This cover hides a robot's shoulder joint and tilts with the arm, up to 80° sideways. The datum is the point where the joint's two axes cross. The chest has a round opening, 139 mm across, whose rim lies 38.5 mm inward; the cover must hide it with the arm down and tilt into it without touching. Inside, the machinery reaches 58 mm fore and aft. The arm's structure, 80.4 mm wide, leaves downward from 40.3 mm below the datum and extends 31 mm outward. Two plate edges there, 31 mm outward, have M3 threads at ±34 mm fore and aft and ±25 mm in height. The joint is carried from the chest by an arm that doesn't tilt; from 70 to 32 mm inward, the top of this arm rises from 33 to 13 mm below the datum; a cable tie round it, 64 mm inward, reaches up to 27 mm below the datum. The cover may stand out 50 mm. It is seen close up, and visitors can reach it: the tilt's drive stops and backs off at some 120 N at the rim, and past 60° it runs at 10° a second. A separate guard on the arm closes the gap that opens under the cover as the arm rises. Ten a year.

The tilt sets the shape. The rim's edge is √(38.5² + 69.5²) = 79.45 mm from the datum. A drum 144 mm across covers the opening, but with its inner face 37 mm inward a square edge would sweep at 81 mm and hit. An 11 mm radius on both edges brings the widest sweep down to 77.7 mm, 1.7 mm clear. At 80° the upper inner edge, open over 122 mm, passes the fixed arm 4.6 mm clear and the cable tie round it 1 mm clear.

Past 60° the cap dips inside the rim and leaves a gap there, 21 mm at 80°. As the arm comes down, the drum's edge closes it to 1.7 mm and can catch a finger. The drum can't prevent this: safety rests on the drive's limits, and the force is to be measured at the rim before visitors come near.

The drum is 75 mm long with a cap 8 mm high, so it stands out 46 mm. Its inner face is open over 122 mm for the joint. A notch 81 mm wide lets the arm out below.

Walls are 2 mm. Four 10 mm bosses reach in to the plate edges, with the screw heads sunk over a 3 mm floor. At ten a year it is printed in resin, which makes notch and bosses without a tool, then sanded and painted.

CAD program (FreeCAD, mm):

```python
"""Shoulder drum. x points outward from the robot's middle, y to the rear and z up from the floor; the brief's datum lies at (286, 0, 1290)."""

import math
import FreeCAD as App
import Part
from FreeCAD import Vector

X = Vector(1, 0, 0)
CLEAR = {2: 2.4, 2.2: 2.6, 2.5: 2.9, 2.9: 3.3, 3: 3.4, 3.5: 4, 4: 4.5, 5: 5.5, 6: 6.6, 8: 9, 10: 11}  # clearance holes
COVER = 2
SHOULDER_Z = 1290
ROLL_X = 286
DRUM_D, DRUM_X0, DRUM_X1, DRUM_EDGE, DOME_D, DOME_H = 144, 249, 324, 11, 118, 8
UPPER_D = 85
PLATE = 8
DRUM_NOTCH = 40
CHEEK_Y = 30
CHEEK_R = 31
DRUM_SCREWS = 25


def corners(u, v, about=(0, 0)):
    return [(about[0] + a * u, about[1] + b * v) for a in (-1, 1) for b in (-1, 1)]


def at_x(x, points):
    return [Vector(x, y, z) for y, z in points]


def slab(x0, x1, y0, y1, z0, z1):
    return Part.makeBox(x1 - x0, y1 - y0, z1 - z0, Vector(x0, y0, z0))


def rod(d, start, way, length):
    return Part.makeCylinder(d / 2, length, start, way)


AXLE = (0, SHOULDER_Z)  # y and z of the pitch axis
DRUM_HOLES = corners(CHEEK_Y + PLATE / 2, DRUM_SCREWS, AXLE)
CHEEK_X = ROLL_X + CHEEK_R


def at_r(x, r):
    """A profile point at radius r above the pitch axis."""
    return Vector(x, AXLE[0], AXLE[1] + r)


def line(start, end):
    return Part.LineSegment(start, end).toShape()


def outline(inset):
    """Half profile of the drum, from the rim of its open end to the top of its dome."""
    x0, x1 = DRUM_X0 + inset, DRUM_X1 - inset
    r = DRUM_D / 2 - inset
    edge = DRUM_EDGE - inset
    flat = r - edge
    k = edge * math.sqrt(0.5)
    dome_r = (DOME_D * DOME_D / 4 + DOME_H * DOME_H) / (2 * DOME_H)
    half = math.asin(DOME_D / 2 / dome_r) / 2
    top = x1 + DOME_H
    dome_mid = at_r(top - dome_r + dome_r * math.cos(half), dome_r * math.sin(half))
    return [
        Part.Arc(at_r(x0, flat), at_r(x0 + edge - k, flat + k), at_r(x0 + edge, r)).toShape(),
        line(at_r(x0 + edge, r), at_r(x1 - edge, r)),
        Part.Arc(at_r(x1 - edge, r), at_r(x1 - edge + k, flat + k), at_r(x1, flat)).toShape(),
        line(at_r(x1, flat), at_r(x1, DOME_D / 2)),
        Part.Arc(at_r(x1, DOME_D / 2), dome_mid, at_r(top, 0)).toShape(),
    ]


def turned(edges):
    """The solid that a closed half profile, its edges in order, sweeps about the pitch axis."""
    face = Part.Face(Part.Wire(edges))
    return face.revolve(at_r(0, 0), X, 360)


def drum_form(inset):
    x0 = DRUM_X0 + inset
    return turned(outline(inset) + [
        line(at_r(DRUM_X1 - inset + DOME_H, 0), at_r(x0, 0)),
        line(at_r(x0, 0), at_r(x0, DRUM_D / 2 - DRUM_EDGE)),
    ])


SUNK = (6.6, 3)  # counterbore for an M3 head in a cover, and the floor under it


def cover_bosses(part, x, points, way, form, long):
    """Bosses from a plate at x out to a cover's wall, each with a sunk M3 screw."""
    part = part.fuse([rod(SUNK[0] + 3.4, p, way, long).common(form) for p in at_x(x, points)]).removeSplitter()
    part = part.cut([rod(CLEAR[3], p, way, long) for p in at_x(x, points)])
    return part.cut([rod(SUNK[0], p, way, long) for p in at_x(x + way.x * SUNK[1], points)])


# the wall, open over the flat of its inboard end
rim = DRUM_D / 2 - DRUM_EDGE
top = DRUM_X1 + DOME_H
drum = turned(
    outline(0)
    + [line(at_r(top, 0), at_r(top - COVER, 0))]
    + outline(COVER)[::-1]
    + [line(at_r(DRUM_X0 + COVER, rim), at_r(DRUM_X0, rim))]
)
drum = drum.cut(slab(DRUM_X0, CHEEK_X + 0.5, COVER - UPPER_D / 2, UPPER_D / 2 - COVER, 0, SHOULDER_Z - DRUM_NOTCH))
drum = cover_bosses(drum, CHEEK_X, DRUM_HOLES, X, drum_form(COVER / 2), 20)

result = drum.removeSplitter()
Part.show(result)
```
